- Closes the clutch of a small brake from below and holds its spring force, 105 N, for good.
- Datum: the end face of the clutch's hub, Ø24.5, which has three M2 threads on Ø20.5 at 30°, 150° and 270°. A Ø16 sleeve of the hub continues downward through the part.
- A friction lining, 24.7 bore and Ø30, lies level with that face and presses on the part all round. Half the clutch's torque, 0.5 N·m, passes through here.
- A fixed plate lies 3.5 mm below the datum. The M2 screw heads are 2 mm high and mustn't touch it.
- A brake pin stands at radius 16 and beyond.
- Turns at up to 3,950 rpm; 6,000 a year.

Room decides the thickness: of 3.5 mm under the hub the screw heads take 2. A ring of 0.8 mm leaves them 0.7 mm of air.

That thin, it must still stay flat under the lining, which presses beyond the hub's edge. The 105 N push it away from the hub, so the three screws hold it. Each 24 mm span between them bends with about 35 × 24 / 12 = 70 N·mm. At a screw hole 4.7 mm of width is left, so the stress is 6 × 70 / (4.7 × 0.8²) = 140 MPa, with some twist on top, which spring steel bears easily.

The ring is Ø30 like the lining, so it backs all of it and clears the pin by 1 mm. Its 16.2 mm bore passes the hub's sleeve, and three 2.2 mm holes take the screws. Screwed hard against the hub's face, it can't be set wrongly.

It is pierced and blanked from hardened strip, with no heat treatment afterwards to warp it.

The model, in CadQuery:

```python
"""Clamp ring. Its underside is z = 0; its top, z = 0.8, lies against the hub's end face."""

import math
import cadquery as cq

CLEARANCE = {2: 2.2, 2.5: 2.9, 3: 3.4, 4: 4.5, 6: 6.6}
HUB_SLEEVE_D = 16
HUB_D = 30
CLAMP_T, CLAMP_CIRCLE, CLAMP_ANGLES = 0.8, 20.5, (30, 150, 270)


def polar(r, angle):
    return r * math.cos(math.radians(angle)), r * math.sin(math.radians(angle))


def on_circle(d, angles):
    return [polar(d / 2, a) for a in angles]


result = (
    cq.Workplane("XY")
    .circle(HUB_D / 2)
    .circle(HUB_SLEEVE_D / 2 + 0.1)
    .pushPoints(on_circle(CLAMP_CIRCLE, CLAMP_ANGLES))
    .circle(CLEARANCE[2] / 2)
    .extrude(CLAMP_T)
)
```
